Two of these guide the piston of an electric cylinder in its bore and stop it from turning; at 2,000 a year, they face each other across the axis. The bore is 63 mm. In line with each shell it has a lengthwise groove, 8.3 mm wide, out to radius 34.5 mm.

The shell sits in a waist on the piston, 56.8 mm across and 36.4 mm long. For each shell the waist has two 4 mm holes, 5 mm deep, placed 11 mm either side of its middle and in line with the groove. Together the pair takes 7.2 Nm of torque while sliding at up to 500 mm/s on grease. The barrel is pushed over the piston at assembly, so the shell must find its way in.

Acetal slides well on aluminium, and 2,000 a year of one small shape pays for a mould. The shell stops 15 mm short of the centre plane. It then leaves the mould in the direction of its pegs, and its curved sides need no added draft.

It is 2.9 mm thick and 62.6 mm across, 0.2 mm clear of the bore. The rib is 8 mm wide, which leaves 0.15 mm each way, about 0.26° of twist. Each rib takes 7.2 / (2 x 0.0328) = 110 N. Over 28 mm of full width and 2.8 mm of height that is 1.4 MPa.

Two 4.1 mm pegs press into the 4 mm holes. The rib narrows to 5 mm at its ends and the shell has 0.8 mm chamfers, so the barrel slides on. A pocket along the top of the rib holds grease.

The model, in CadQuery:

```python
"""Guide shell. Pressed into the piston's waist by two pegs; its rib runs in the barrel's groove and carries grease. Its ends and the rib's noses lead it into the barrel."""

import cadquery as cq

EDGE = 0.5  # lead-in chamfer
SHELL_D, SHELL_L, SHELL_EDGE_Y, SHELL_LEAD = 62.6, 36, 15, 0.8
RIB_W, RIB_TOP, RIB_NOSE_W, RIB_NOSE_L, RIB_GROOVE_W, RIB_GROOVE_L = 8, 34.1, 5, 4, 3, 28
WAIST_D = 56.8
PEG_D = 4.1
PEG_L = 4
PEG_PITCH = 22

end = SHELL_L / 2
flank = [(RIB_NOSE_W / 2, -end), (RIB_W / 2, RIB_NOSE_L - end), (RIB_W / 2, end - RIB_NOSE_L), (RIB_NOSE_W / 2, end)]

shell = (
    cq.Workplane("XY")
    .cylinder(SHELL_L, SHELL_D / 2)
    .edges("%CIRCLE")
    .chamfer(SHELL_LEAD)
    .cut(cq.Workplane("XY").cylinder(SHELL_L, WAIST_D / 2))
    .intersect(
        cq.Workplane("XY", origin=(0, SHELL_EDGE_Y, 0)).box(SHELL_D, SHELL_D, SHELL_L, centered=(True, False, True))
    )
)
rib = (
    cq.Workplane("XZ", origin=(0, RIB_TOP, 0))
    .polyline(flank + [(-x, -z) for x, z in flank])
    .close()
    .extrude(RIB_TOP - WAIST_D / 2 - 1)
)
groove = (
    cq.Workplane("XZ", origin=(0, RIB_TOP, 0))
    .slot2D(RIB_GROOVE_L, RIB_GROOVE_W, 90)
    .extrude(RIB_TOP - SHELL_D / 2, taper=3)
)
pegs = (
    cq.Workplane("XZ", origin=(0, WAIST_D / 2, 0))
    .pushPoints([(0, -PEG_PITCH / 2), (0, PEG_PITCH / 2)])
    .circle(PEG_D / 2)
    .extrude(PEG_L)
    .faces("<Y")
    .edges()
    .chamfer(EDGE)
)

result = shell.union(rib).cut(groove).union(pegs)
```
